This plate ties one wheel drive of a deep-sea rover to its welded titanium frame. Measured from the wheel axis, a 50 mm rail runs level 300 mm above it, and two 50 mm posts stand 185 mm fore and aft, reaching from the rail down to 125 mm above the axis; all three have their axes in the plate's mid-plane. The drive has a 130 mm pilot that passes through, and a flange that takes four M10 screws on a 77 mm radius, at 45 degrees to the vertical. On a hard set-down on deck the wheel pushes up with 4.4 kN, 329 mm outboard of the mid-plane. The ground is 275 mm below the axis. Hands and slings touch the edges, seawater surrounds it all, and six are needed a year.

The wheel's load bends the plate out of its plane with 4,400 x 0.329 = 1,450 N m. At the top of the drive's opening the plate is about 274 mm wide. At 15 mm thick it has a section modulus of 10,300 mm³ there, so it sees 141 MPa, about half the yield of grade 2 titanium. Beside the opening the drive's flange, clamped on, helps to carry the load. That metal also welds straight to the frame.

The outline is cut by laser. It fills the 320 mm between the posts, meets the underside of the rail, and tapers to a 105 mm radius round the axis, which leaves 170 mm to the ground. The opening is 130.5 mm, an easy fit for the pilot. A 230 x 90 mm slot above it takes out 1.3 kg.

The four M10 threads are tapped through the full 15 mm, so no nuts are needed behind. Both faces' cut edges get a 0.4 mm chamfer for hands and slings.

The model, in CadQuery:

```python
"""Axle plate, drawn lying flat: the wheel axis is the z axis, the rail lies toward +y, and the plate's mid-plane is at z = 7.5."""

import math
import cadquery as cq


def polar(radius, angle):
    return radius * math.cos(math.radians(angle)), radius * math.sin(math.radians(angle))


WHEEL_D = 550
AXLE_Z = WHEEL_D / 2
TUBE_D = 50
TUBE_R = TUBE_D / 2
EDGE_BREAK = 0.4  # chamfer on the cut edges, which hands and slings meet
LOWER_Z = 575
KEEL_Z = 400
POST_OFF = 185
AXLE_PLATE_T = 15
AXLE_PLATE_R = 105
PILOT_D = 130
MOUNT_R = 77


def tangent(point, radius, way):
    """Where a line from the point touches a circle about the origin."""
    return polar(radius, math.degrees(math.atan2(point[1], point[0]) + way * math.acos(radius / math.hypot(*point))))


def axle_plate_outline():
    half, top, knee = POST_OFF - TUBE_R, LOWER_Z - TUBE_R - AXLE_Z, KEEL_Z - AXLE_Z
    x, y = tangent((half, knee), AXLE_PLATE_R, -1)
    return (
        cq.Workplane("XY")
        .moveTo(-half, top)
        .lineTo(-half, knee)
        .lineTo(-x, y)
        .threePointArc((0, -AXLE_PLATE_R), (x, y))
        .lineTo(half, knee)
        .lineTo(half, top)
        .close()
        .moveTo(0, 0)
        .circle(PILOT_D / 2 + 0.25)
        .moveTo(0, (top + knee) / 2 - 10)
        .slot2D(230, 90)
    )


result = (
    axle_plate_outline()
    .extrude(AXLE_PLATE_T)
    .faces("|Z")
    .edges()
    .chamfer(EDGE_BREAK)
    .faces(">Z")
    .workplane(origin=(0, 0, 0))
    .polarArray(MOUNT_R, 45, 360, 4)
    .hole(10)
)
```
